Please design the piece that guides a floor robot's bumper. From the robot's centre on the floor, in mm: it lies on pads at z 20, under washers at z 22.8. Posts of 6 diameter pass through it at (153, ±24.5) and (18, ±157); the rear pair ends its forward travel. The front washers are 9 across, the rear ones 16. A 5 pin at (163, 0) also rises to z 22.8. It slides back 4 and swings 1.1° each way about that pin. Behind the pin stands a drop sensor, at y -8 to 16, with its front at x 156.5 and its top at z 24.5; it has 0.3 of play.

The bumper's bosses stand on it at z 22.5, radius 171, ±12° and ±72°, for 2.9 screws from below; the bumper's wall begins at radius 174.5. Two springs of 6 bore push forward at x 153, y ±37, z 28, with 1.5 N each. It works switch levers at y ±56, z 27, and stops below them at x 149, up to z 23. Brush wells of radius 14.5 stand at (114, ±88). Hits bring 0.1 J. Yearly need: 50,000.

One flat piece has to slide, swing, take two springs and press two switches, so it is an ABS injection moulding. The ring is 12 mm wide and 2.5 mm thick, which leaves 0.3 mm under the washers.

A groove 5.3 mm wide takes the pin. It cuts through most of the ring's width, so a 2.5 mm bridge above it joins the two sides. The bridge's rear edge lies at x 161.5 and comes to x 157.5 at full travel, which leaves 1 mm to the drop sensor; the ring beside it keeps at least 0.7 mm. A bridge from x 160.6 would come within 0.1 mm, less than the sensor's 0.3 mm of play, so a hit could strike it. The front posts run in slots 7 mm wide. Each rear post has a window of about 12 × 12 mm. At rest the post touches only the window's rear edge; the rest is room for the slide and swing.

Two upright paddles have their faces at x 153, 4 mm ahead of the stops. Each carries a 4 mm peg inside its spring and is backed by ribs. The ring is cut away to a radius of 19.5 mm round the brush wells, 5 mm clear for 4 mm of travel.

The part in CadQuery (millimetres):

```python
"""Bumper carrier."""

import math
import cadquery as cq

WALL = 2.5
RIB = 1.6
DRAFT = 0.5
SHUT = 3.5  # degrees, of edges along which the halves of a mould shut on each other
BOSS = 6
SCREW_HOLE = 3.2
BUMPER_Z = 20
BUMP, GUIDE_X, GUIDE_PIN, GUIDE_PLAY = 4, 163, 5, 0.3  # travel; the pin on the centre line that it slides along and swings about
CARRIER_R, CARRIER_ANGLE, CARRIER_TOP = (162, 174), 86, BUMPER_Z + WALL
BUMPER_BOSS_R = 171
BUMPER_BOSS_ANGLES = (12, 72)
KEEPER, STAY = (153, 24.5), (18, 157)  # posts that keep the carrier down; its ends rest against the stays
PADDLE_X, PADDLE_Y, PADDLE_TOP = 153, (32, 64), 33
BUMP_SPRING_Y = 37
BUMP_SPRING_Z = 28
SPRING_PEG = 4
SWITCH_PITCH = 6.5
SWITCH_PRESSED = 6.1
BUMP_SWITCH, BUMP_RIB = (PADDLE_X - BUMP - SWITCH_PRESSED, 56, 24), 1.8
BUMP_SWING = BUMP / (STAY[1] + BUMP_SWITCH[1] + (SWITCH_PITCH + BUMP_RIB) / 2)  # radians
SWUNG_BACK, SWUNG_ASIDE = BUMP_SWING * STAY[1], BUMP_SWING * (GUIDE_X - STAY[0])
BRUSH_AT = (114, 88)
BRUSH_WELL_R = 12
SIDES = (1, -1)


def polar(r, angle):
    return r * math.cos(math.radians(angle)), r * math.sin(math.radians(angle))


def both(spots):
    """Each spot, and its twin on the right side."""
    return [(x, s * y) for s in SIDES for x, y in spots]


BUMPER_SCREWS = both([polar(BUMPER_BOSS_R, a) for a in BUMPER_BOSS_ANGLES])
GUIDE_ROOF = CARRIER_TOP + 1


def rect(x0, x1, y0, y1, z=BUMPER_Z):
    return cq.Workplane("XY", origin=((x0 + x1) / 2, (y0 + y1) / 2, z)).rect(abs(x1 - x0), abs(y1 - y0))


def slot(x0, x1, y, width):
    """A slot along X, between the centres of its ends."""
    return cq.Workplane("XY", origin=((x0 + x1) / 2, y, BUMPER_Z)).slot2D(x1 - x0 + width, width)


def sector(r0, r1, angle):
    return (
        cq.Workplane("XY", origin=(0, 0, BUMPER_Z))
        .moveTo(*polar(r0, -angle))
        .threePointArc((r0, 0), polar(r0, angle))
        .lineTo(*polar(r1, angle))
        .threePointArc((r1, 0), polar(r1, -angle))
        .close()
    )


def holes(spots, d):
    return cq.Workplane("XY", origin=(0, 0, BUMPER_Z)).pushPoints(spots).circle(d / 2).extrude(WALL)


def stay_window(side, grow=0):
    """The stay rests against its rear edge, and is free everywhere else."""
    (x, y), r = STAY, BOSS / 2 + grow
    return (
        rect(x - r, x + 2 * SWUNG_BACK + r + 0.5, side * y - SWUNG_ASIDE - r - 0.4, side * y + SWUNG_ASIDE + r + 0.4)
        .extrude(WALL)
        .edges("|Z")
        .fillet(r)
    )


def guide_groove():
    return slot(GUIDE_X - BUMP, GUIDE_X + BUMP + 0.4, 0, GUIDE_PIN + GUIDE_PLAY).extrude(GUIDE_ROOF - BUMPER_Z)


def guide_bridge():
    """Bridges the pin's groove; its rear edge stays 1 clear of the drop sensor at full travel."""
    return rect(GUIDE_X - 1.5, CARRIER_R[1] - 0.3, -GUIDE_PIN - 0.8, GUIDE_PIN + 0.8).extrude(
        GUIDE_ROOF + WALL - BUMPER_Z, taper=SHUT
    )


carrier = (
    sector(*CARRIER_R, CARRIER_ANGLE)
    .extrude(WALL)
    .union(guide_bridge())
    .cut(guide_groove())
    .cut(holes(both([BRUSH_AT]), 2 * (BRUSH_WELL_R + WALL + BUMP + 1)))
)
for s in SIDES:
    x, y = KEEPER[0], s * KEEPER[1]
    y0, y1 = (s * v for v in PADDLE_Y)  # a paddle, which takes a spring and works a switch
    carrier = (
        carrier.union(slot(x, x + 2 * BUMP, y, BOSS + 7).extrude(WALL))
        .union(stay_window(s, 2.8))
        .cut(stay_window(s))
        .union(rect(PADDLE_X, CARRIER_R[0] + 2, y, s * BUMP_SWITCH[1]).extrude(WALL))
        .cut(rect(0, PADDLE_X, y0, y1).extrude(WALL))
        .cut(slot(x - 0.2, x + BUMP + 0.2, y, BOSS + 1).extrude(WALL))
        .union(rect(PADDLE_X, PADDLE_X + WALL, y0, y1, CARRIER_TOP).extrude(PADDLE_TOP - CARRIER_TOP, taper=DRAFT))
    )
    for v in (BUMP_SWITCH[1], BUMP_SPRING_Y):
        carrier = carrier.union(
            rect(PADDLE_X + 1, PADDLE_X + 9, s * v - RIB / 2, s * v + RIB / 2, CARRIER_TOP).extrude(
                PADDLE_TOP - 3 - CARRIER_TOP, taper=DRAFT
            )
        )
    carrier = carrier.union(
        cq.Workplane("YZ", origin=(PADDLE_X - SPRING_PEG + 1, s * BUMP_SPRING_Y, BUMP_SPRING_Z))
        .circle(SPRING_PEG / 2)
        .extrude(SPRING_PEG)
    )

result = carrier.cut(holes(BUMPER_SCREWS, SCREW_HOLE))
```
